- Purpose: keep a hanging antenna from swaying sideways under a port vehicle.
- The antenna weighs 45 kg and hangs on two hangers. Allow 1 g sideways, so 220 N at the foot of each.
- Hanger: a channel of 6 mm sheet, 760 mm high and 300 wide along the vehicle. Its web is upright, and its two level flanges point the same way, one bolted to the antenna, one welded to the frame.
- Datum: the web's inner face at the lower flange's upper face. The upper flange begins 748 mm higher. Both flanges end 114 mm from the web.
- The inner bends have a radius of 14 mm.
- Bolts pass the lower flange 100 mm to each side of the channel's middle and must stay free.
- Road spray and salt.
- 120 a year.

Sideways, the hanger's web bends about its 6 mm thickness. Fixed at the top with its foot free, it would give 220 N x 760³ / (3 x 210,000 x 5,400 mm⁴) = 28 mm. A plate on edge across the channel cures that: 6 x 114 mm has 741,000 mm⁴ by itself and brings the sway down to about 0.2 mm.

The rib fills the channel from flange to flange and ends flush with their tips, so it can be welded along three edges and adds nothing to the hanger's outline. In the middle of the width, it stays 97 mm from the centre of each bolt.

It is laser-cut from 6 mm S355, the hanger's own thickness. Its two corners at the web are cut off by 20 mm to clear the 14 mm bends.

CAD program (CadQuery, mm):

```python
"""Antenna rib. Stands across the hanger's channel, and keeps the antenna from swaying.

x runs toward the flanges' tips, y up. The origin lies 74 mm out from the web's inner face and 6 mm below the lower flange's upper face, in the middle of the rib's thickness.
"""

import cadquery as cq

FLANGE_T = 25
NECK_Z = 1175
NECK_UNDER = NECK_Z - FLANGE_T
WALL_T = 6
ANTENNA_Z = 390
ANTENNA_HANGER_LEG = 120
ANTENNA_HANGER_X = -20


def about(size, centre=0):
    return centre - size / 2, centre + size / 2


(back, tip), low, high = about(ANTENNA_HANGER_LEG, ANTENNA_HANGER_X), WALL_T, NECK_UNDER - ANTENNA_Z - WALL_T
inside = back + WALL_T

result = (
    cq.Workplane("XY")
    .polyline([(inside + 20, low), (tip, low), (tip, high), (inside + 20, high), (inside, high - 20), (inside, low + 20)])
    .close()
    .extrude(WALL_T / 2, both=True)
)
```
